A servo motor's shaft plugs rigidly into a reducer at a robot's elbow. Both sit in one casting, whose bores can't be milled in line closely enough. This part carries the motor and must let it be lined up once, then hold it there, also when the motor is changed.

Datum: the floor of the casting's recess, on the joint's axis, z toward the motor. The recess is 170 mm in diameter up to z 10, then flares out to the casting's face at z 14. Its floor has a 100 mm opening and twelve M5 threads on a 154 mm circle. The motor has a flange 110 mm square and 12 thick, a pilot 95 across and 8 high with an O-ring round it, and four M8 screws, 22 long, on a 130 mm circle.

Oil stands behind; splash comes from outside. The motor weighs 6.6 kg and reacts with 8.2 N m at peak, before losses. Needed: 1,500 a year.

The lining-up needs a part that can shift and then be clamped. So the plate is 169.5 mm across in the 170 mm recess, and its twelve holes are 5.5 mm for M5. Both let it move 0.25 mm each way, while a dial swung from the reducer reads its bore. The bore is 95.02 mm, which holds the motor's pilot within 0.02. A new motor then drops into place.

It is turned from a ring of C45, with bore and faces true to each other. It is nickel plated against splash, with the bore masked, because plating would use up its play.

The M8 screws reach 22 - 12 = 10 mm into the plate, which gives them 10 / 1.25 = 8 turns. The thickness of 12 mm keeps their ends 2 mm off the recess's floor, which screws of 25 mm would hit, and stays 2 mm below the casting's face. The M5 heads are sunk 5 mm, flush with the face. An O-ring groove, 107 to 115 mm across and 2.3 deep, lies on the floor side. It passes inside the M8 holes, so these may go through and stay dry.

The model, in OpenSCAD:

```openscad
// Motor plate.

$fn = 192;

CLEAR_M5 = 5.5;  // ISO 273 medium
LEAD = 0.5;

ELBOW_MOTOR_PILOT_D = 95;
ELBOW_MOTOR_PCD = 130;
ELBOW_MOTOR_SCREW = 8;

MOTOR_PLATE_D = 169.5;
MOTOR_PLATE_THICK = 12;
MOTOR_PLATE_RING = [154, 12];  // pitch circle diameter, count
MOTOR_PLATE_GRIP = 7;
MOTOR_PLATE_BORE = ELBOW_MOTOR_PILOT_D + 0.02;  // a close fit, since the motor's shaft sits rigidly in the reducer's input
MOTOR_PLATE_CHAMFER = 1;  // of the top edges
MOTOR_PLATE_GROOVE = [115, 107, 2.3];  // for the O-ring, inside the circle of the motor's threads: outer and inner diameter, depth
MOTOR_PLATE_SINK_D = 10;

eps = 0.01;

module ring(pcd, count, start = 0) {
    for (k = [0 : count - 1])
        rotate([0, 0, start + 360 * k / count])
            translate([pcd / 2, 0, 0])
                children();
}

module blank() {
    inner = MOTOR_PLATE_BORE / 2;
    outer = MOTOR_PLATE_D / 2;
    top = MOTOR_PLATE_THICK;
    c = MOTOR_PLATE_CHAMFER;
    rotate_extrude()
        polygon([
            [inner, LEAD], [inner + LEAD, 0],
            [outer - LEAD, 0], [outer, LEAD],
            [outer, top - c], [outer - c, top],
            [inner + c, top], [inner, top - c]
        ]);
}

module groove() {
    translate([0, 0, -eps])
        difference() {
            cylinder(d = MOTOR_PLATE_GROOVE[0], h = MOTOR_PLATE_GROOVE[2] + eps);
            translate([0, 0, -1])
                cylinder(d = MOTOR_PLATE_GROOVE[1], h = MOTOR_PLATE_GROOVE[2] + 2);
        }
}

module sunk_hole() {
    translate([0, 0, -eps])
        cylinder(d = CLEAR_M5, h = MOTOR_PLATE_GRIP + 2 * eps);
    translate([0, 0, MOTOR_PLATE_GRIP])
        cylinder(d = MOTOR_PLATE_SINK_D, h = MOTOR_PLATE_THICK - MOTOR_PLATE_GRIP + eps);
}

module motor_thread() {
    translate([0, 0, -eps])
        cylinder(d = ELBOW_MOTOR_SCREW, h = MOTOR_PLATE_THICK + 2 * eps);
}

difference() {
    blank();
    groove();
    ring(MOTOR_PLATE_RING[0], MOTOR_PLATE_RING[1]) sunk_hole();
    ring(ELBOW_MOTOR_PCD, 4, 45) motor_thread();
}
```
